Theatre staff pull this collar back with wet gloves to release a surgical guard. It slides on a fixed steel barrel, and distances run rearward from the barrel's front face.

- Barrel: 12.3 mm across, with a 13.2 mm rim over the first 0.8 mm and a cone at 30° to the axis behind the rim. That cone is the forward stop.
- Three 1.5 mm steel balls at 2.8 mm. The collar holds them within 12.4 mm to lock; they need 13 mm to release.
- Coil spring: 14.8 mm outside, made to ±0.3 mm and growing 0.15 mm when compressed. It stands between 10 mm and a fixed ring face at 22 mm.
- The collar moves back 3 mm and must stop there.
- From 15 mm rearward it runs inside the grip's 21.2 mm bore. From 10 to 15 mm the grip covers only the collar's top, and leaves its sides and underside open to the fingers.

Release takes 14 N. 400 are made a year, and all are steam sterilised.

The balls press on the bore at three small spots each time, so the collar is 420, hardened and then ground inside. It is turned in two chuckings.

The 12.4 mm bore locks the balls. Ahead of them a cone at 30° opens it to 13.5 mm, and 3 mm of travel brings that wider mouth over the balls. At 30° the cone does not wedge until friction reaches tan 30°, or 0.58. The same cone meets the barrel's rim as the forward stop.

Behind, a 17 mm skirt ends 3 mm short of the ring face, so it is the rear stop. Its 15.4 mm pocket still clears the largest spring by 0.15 mm on diameter.

The outside is 20.5 mm, as large as the grip's bore allows with 0.35 mm a side. The nose is conical, to keep the view of the bone open, and a diamond knurl is there to give gloves a hold. It is cut 0.3 mm deep, because 0.09 mm at its pitch of 1.6 mm would be too shallow for wet gloves. Over the spring's pocket that leaves 2.25 mm of wall.

The part in FreeCAD (millimetres):

```python
"""Lock collar.

Built along z, rearward from its own nose, which stands 0.3 mm ahead of the barrel's front face.
The constants in X count from a point 15 mm behind the barrel's front face; the mount is the barrel.
"""

import math
import FreeCAD as App
import Part
from FreeCAD import Vector

RING_X = 7
MOUNT_X = -15
MOUNT_RIM_D = 13.2
MOUNT_RIM = 0.8
LOCK_CONE = 30  # the collar's cone wedges neither on the balls nor on the mount's rim, up to a friction of 0.57
COLLAR_X, COLLAR_D, COLLAR_NOSE_D, COLLAR_CONE, COLLAR_TRAVEL = -15.3, 20.5, 14.4, 6.8, 3
COLLAR_BORE, COLLAR_MOUTH, SKIRT_D, SKIRT_ROOT, SPRING_POCKET_D, SPRING_POCKET_ROOT, SPRING_X = 12.4, 13.5, 17, 0.8, 15.4, 0.4, -5
KNURL_DEPTH = 0.3  # gives wet gloves a hold
COLLAR_TEETH = 40
CONE_RUN = 1 / (2 * math.tan(math.radians(LOCK_CONE)))  # length of the cone for each mm of diameter
COLLAR_KNURL = (COLLAR_CONE, -COLLAR_X - 0.4)


def from_front(front, *corners):
    """A profile whose corners are given along the handpiece, measured from the piece's own front end."""
    return [(d, x - front, *rest) for d, x, *rest in corners]


COLLAR_SEAT_X = MOUNT_X + MOUNT_RIM + (MOUNT_RIM_D - COLLAR_BORE) * CONE_RUN
LOCK_COLLAR = from_front(
    COLLAR_X, (COLLAR_NOSE_D, COLLAR_X), (COLLAR_D, COLLAR_X + COLLAR_CONE), (COLLAR_D, 0, 0.4), (SKIRT_D, 0), (SKIRT_D, RING_X - COLLAR_TRAVEL),
    (SPRING_POCKET_D, RING_X - COLLAR_TRAVEL, 0.2), (SPRING_POCKET_D, SPRING_X), (COLLAR_BORE, SPRING_X), (COLLAR_BORE, COLLAR_SEAT_X),
    (COLLAR_MOUTH, COLLAR_SEAT_X - (COLLAR_MOUTH - COLLAR_BORE) * CONE_RUN), (COLLAR_MOUTH, COLLAR_X))


def chamfered(profile):
    """The profile as corners in the XZ plane, with its chamfers drawn out."""
    corners = [Vector(d / 2, 0, z) for d, z, *_ in profile]
    points = []
    for k, corner in enumerate(corners):
        neighbours = (corners[k - 1], corners[(k + 1) % len(corners)])
        points += [corner + (other - corner).normalize() * profile[k][2] for other in neighbours] if len(profile[k]) > 2 else [corner]
    return points


def half_section(profile):
    points = chamfered(profile)
    return Part.Face(Part.makePolygon(points + points[:1]))


def circles(shape, diameter, z):
    """The shape's round edges of one diameter at one height."""
    return [e for e in shape.Edges if isinstance(e.Curve, Part.Circle)
            and abs(e.Curve.Radius - diameter / 2) < 1e-4 and abs(e.Curve.Center.z - z) < 1e-4]


def radial(angle, z, radius):
    """A placement on a round piece's side, with its z facing outward."""
    turn = App.Rotation(Vector(0, 0, 1), angle)
    return App.Placement(turn.multVec(Vector(radius, 0, z)), turn * App.Rotation(Vector(0, 1, 0), 90))


def knurl(diameter, start, end, teeth):
    """The dents of a diamond knurl, in staggered rows between two heights."""
    pitch = math.pi * diameter / teeth
    rows = int(2 * (end - start) / pitch) - 1
    first = (start + end) / 2 - (rows - 1) * pitch / 4
    dent = Part.makeBox(pitch / 2, pitch / 2, 2 * KNURL_DEPTH, Vector(-pitch / 4, -pitch / 4, -KNURL_DEPTH))
    dent = dent.rotated(Vector(0, 0, 0), Vector(0, 0, 1), 45)
    return [dent.transformed(radial((k + row / 2) * 360 / teeth, first + row * pitch / 2, diameter / 2).toMatrix())
            for row in range(rows) for k in range(teeth)]


collar = half_section(LOCK_COLLAR).revolve(Vector(0, 0, 0), Vector(0, 0, 1), 360)
collar = collar.makeFillet(SKIRT_ROOT, circles(collar, SKIRT_D, -COLLAR_X))
collar = collar.makeFillet(SPRING_POCKET_ROOT, circles(collar, SPRING_POCKET_D, SPRING_X - COLLAR_X))
collar = collar.cut(knurl(COLLAR_D, *COLLAR_KNURL, COLLAR_TEETH))

result = collar
Part.show(result)
```
